Pressing this part with a finger frees a drone's plug-in leg; released, it locks the leg again. Datum: the leg's axis, z down the leg from a point 1.6 mm above its upper tip, x toward the finger.

The leg sits in a barrel 23 mm across with a 15 mm bore. On the finger's side the barrel has a flat at x = 11.7 and a slot 11.8 mm wide from z = 8.85 to 12.15, open into the bore. The leg ends in a stud: a head 8 mm across with its underside at z = 8.8, then a 4.5 mm neck down to z = 13. The head's tip is a cone that starts at 4.2 mm, so that the leg can push its own way in.

A shoulder screw, 3 mm with a head 5 mm across and 2 mm high and a 6 mm shoulder, stands on the flat at z = 19, inside a spring 4.2 mm across and 5 mm long as fitted. Travel is 2 mm. The leg weighs about 50 g; allow 10 N for shocks. Landing loads bypass this part. 2,000 a year, outdoors.

One piece does both jobs: a head for the finger and a slide that enters the slot and holds the stud. I mill it from 6061-T6 and anodise it red, so that the crew finds it.

The slide is 3 mm thick and 11.5 mm wide, with a round 8.8 mm hole. At rest the hole stands 2 mm off the leg's axis, and its rim lies beside the neck, under the stud's head. Pressed by 2 mm, it is concentric with the stud and lets the 8 mm head pass. At rest the rim is 2.4 mm from the axis, so the cone's 2.1 mm tip still enters and pushes the slide aside.

The head is 13 x 15 mm and 8 mm thick, and its back stands 2 mm off the flat, which gives the travel. A 4.6 mm pocket in the back, 3 mm deep, houses the spring. A 5.4 mm recess in front, 4 mm deep, sinks the screw's head by 2 mm at rest, and the 1 mm web between them stops against it.

The travel sets the recess's depth: the screw stays put, so the recess takes its 2 mm head and the 2 mm of travel, and the screw is flush when the button is fully pressed. A head 6.5 mm thick with a 2.5 mm recess would hide the screw at rest too, but leave it 1.5 mm proud under the finger at full travel. A stiff glove could be stopped by it after 0.5 mm, and the stud needs 1.6 mm to pass.

CAD program (CadQuery, mm):

```python
"""Leg button."""

import cadquery as cq

BARREL_D = 23
BUTTON_FROM, BUTTON_TO, BUTTON_W, BUTTON_GAP, BUTTON_T, BUTTON_SCREW_Z = 9, 24, 13, 2, 8, 19
SLIDE_T = 3
SLIDE_W = 11.5
KEYHOLE_D = 8.8
KEYHOLE_X = BUTTON_GAP
BUTTON_POCKET_D = 4.6
BUTTON_SINK_D = 5.4
BUTTON_HOLE_D = 3.2
BUTTON_SCREW_SINK = 4  # the screw's head and the travel: it is flush when the button is pressed
BUTTON_SPRING = dict(wire=0.4, outer=4.2, active_coils=3.5, free_length=6.8, fitted_length=5)

BUTTON_BACK = BARREL_D / 2 + 0.2 + BUTTON_GAP


def make_leg_button():
    """The head shows; its slide holds the plug's stud in a keyhole."""
    head = (
        cq.Workplane("XY", origin=(BUTTON_BACK, 0, BUTTON_FROM))
        .box(BUTTON_T, BUTTON_W, BUTTON_TO - BUTTON_FROM, centered=(False, True, False))
        .edges("|Z and >X")
        .fillet(1)
    )
    half = [
        (KEYHOLE_X - SLIDE_W / 2, SLIDE_W / 2),
        (BUTTON_BACK - 3, SLIDE_W / 2),
        (BUTTON_BACK, BUTTON_W / 2),
    ]
    slide = (
        cq.Workplane("XY", origin=(0, 0, BUTTON_FROM))
        .polyline(half + [(x, -y) for x, y in half[::-1]])
        .close()
        .extrude(SLIDE_T)
        .edges("|Z and <X")
        .fillet(SLIDE_W / 2 - 0.25)
        .moveTo(KEYHOLE_X, 0)
        .circle(KEYHOLE_D / 2)
        .cutThruAll()
    )
    return (
        head.union(slide)
        .copyWorkplane(cq.Workplane("YZ", origin=(BUTTON_BACK + BUTTON_T, 0, 0)))
        .pushPoints([(0, BUTTON_SCREW_Z)])
        .cboreHole(BUTTON_HOLE_D, BUTTON_SINK_D, BUTTON_SCREW_SINK, BUTTON_T)
        .copyWorkplane(cq.Workplane("YZ", origin=(BUTTON_BACK, 0, 0)))
        .pushPoints([(0, BUTTON_SCREW_Z)])
        .circle(BUTTON_POCKET_D / 2)
        .cutBlind(BUTTON_SPRING["fitted_length"] - BUTTON_GAP)
    )


result = make_leg_button()
```
